- A rider leans the chest on this cushion while a lifter brings them from sitting to standing.
- Much of a 100 kg rider's weight can rest on it, up to 981 N. The breastbone must not take the pressure, and the belly needs room.
- It lies on a steel plate 180 mm long, with a fabric backing between. Datum: the plate's upper edge and middle line.
- The plate is flat over a width of 192 mm down to 108 mm below the datum. From there it narrows from 164 mm to 132 mm at its lower edge.
- The plate has an opening of 46 × 96 mm, its middle 142 mm below the datum.
- Padded arm supports stand on both sides, 174 mm apart at their closest.
- A wipeable stretch cover, 1.2 mm thick, goes over the cushion and is sewn to the backing.
- Needed: 400 a year.

To spare the breastbone, the cushion has two wings with a valley between them, and the ribs beside the breastbone carry the load. A shape this deep is moulded foam; cut sheets would need glue lines just where the rider leans.

The block is 169 mm wide, which fits between the arm supports with its cover on, and 199 mm long. At the upper end, before it is rounded, the wings stand about 129 mm high and the valley's floor 56 mm; the rounding leaves 126 mm and 54 mm.

Everything falls toward the belly by 1 in 5. At the lower end the wings are about 40 mm lower, and the valley keeps 16 mm of foam, which the rounding takes down to 7 mm at the very end. That gives the belly room as the trunk tips forward.

Even if 981 N spreads over the whole plan, the mean pressure is 29 kPa, and it is higher on the wings. They are therefore left thick and have rounded crests. The ends are rounded too, so the cover's seams don't lie on an edge. The flat base is glued to the backing and bridges the plate's opening. It reaches 5 mm past the plate's upper edge, 15 mm past the lower one and up to about 19 mm past the narrowed sides. Only the backing is under it there, so those edges give more.

Thickness alone doesn't spare the breastbone. Ordinary seat foam gives way by 40% at some 3 to 8 kPa, so this load would crush the wings down to the valley, 72 mm below their crests. The block is therefore moulded in a firm, flexible polyurethane foam that takes at least 70 kPa at 40% compression (ISO 3386-1).

Pressed down by 50 mm, each wing bears over a width of about 55 mm. Counting only the foam with steel under it, both together bear on some 165 cm², compressed by 35% on average. With the stress in proportion, they carry 70 kPa × 35/40 × 0.0165 m² = 1.01 kN. That is more than 981 N, and 22 mm of the valley's depth is left. The price is a hard cushion: the wings press on the ribs with about 60 kPa on average. The foam's density is some 200 kg/m³, so the block weighs about 0.5 kg.

The part in build123d (millimetres):

```python
"""Chest foam. X runs down the plate from 30 mm below its upper edge, Z from the backing toward the rider.
Moulded polyurethane, at least 70 kPa at 40% compression."""

import functools
import math
from build123d import *

CLOTH = 1.2
CUSHION_SPAN = (-36, 166)
CUSHION_HALF = 86
CUSHION_EDGE = 13
CUSHION_WING, CUSHION_VALLEY, CUSHION_SIDE, CUSHION_FALL = (68, 160), (18, 58), 80, 0.2  # corners before rounding (from the middle, height at the top end), the side's height, and the fall a millimetre


def sin(degrees):
    return math.sin(math.radians(degrees))


def tan(degrees):
    return math.tan(math.radians(degrees))


def face_up(edges):
    face = Face(Wire(edges))
    return face if face.normal_at().Z > 0 else -face


def rounded(corners):
    """A face from corners (x, y) or (x, y, radius)."""
    points, turns, edges = [Vector(*c[:2]) for c in corners], [], []
    for k, (p, c) in enumerate(zip(points, corners)):
        r = c[2] if len(c) > 2 else 0
        a, b = (points[k - 1] - p).normalized(), (points[(k + 1) % len(points)] - p).normalized()
        half = a.get_angle(b) / 2
        turns.append((p + a * r / tan(half), p + (a + b).normalized() * (r / sin(half) - r), p + b * r / tan(half)) if r else (p, p, p))
    for before, turn in zip(turns[-1:] + turns, turns):
        edges += [Edge.make_line(before[2], turn[0])] + ([Edge.make_three_point_arc(*turn)] if turn[0] != turn[2] else [])
    return face_up(edges)


def both_sides(half):
    """Corners at +y, followed by their images at -y."""
    return half + [(c[0], -c[1], *c[2:]) for c in reversed(half)]


def inset(face, by):
    return face_up(face.outer_wire().offset_2d(-by).edges())


@functools.cache
def cushion_body(wall=0.0):
    """Two wings with a valley between them for the breastbone, both falling toward the belly. It runs on below z = 0."""
    x0, x1 = CUSHION_SPAN[0] + wall, CUSHION_SPAN[1] - wall
    half = [(CUSHION_HALF, -200), (CUSHION_HALF, CUSHION_SIDE, 40), (*CUSHION_WING, CUSHION_EDGE + 2), (*CUSHION_VALLEY, 26)]
    section = rounded(half + [(-c[0], *c[1:]) for c in reversed(half)])
    with BuildPart() as part:
        extrude(Plane.YZ.offset(CUSHION_SPAN[0]) * (inset(section, wall) if wall else section), 300, (1, 0, -CUSHION_FALL), both=True)
        with BuildSketch(Plane.XY.offset(-12)):
            add(rounded(both_sides([(x0, 200), (x1, 200)])))
        extrude(amount=200, mode=Mode.INTERSECT)
        ends = part.faces().filter_by(Plane.YZ)
        fillet([e for f in ends for e in f.edges() if e.center().Z > -11], CUSHION_EDGE - wall)
    return part.part


with BuildPart() as part:
    add(cushion_body(CLOTH + 0.2))
    split(bisect_by=Plane.XY)

result = part.part
```
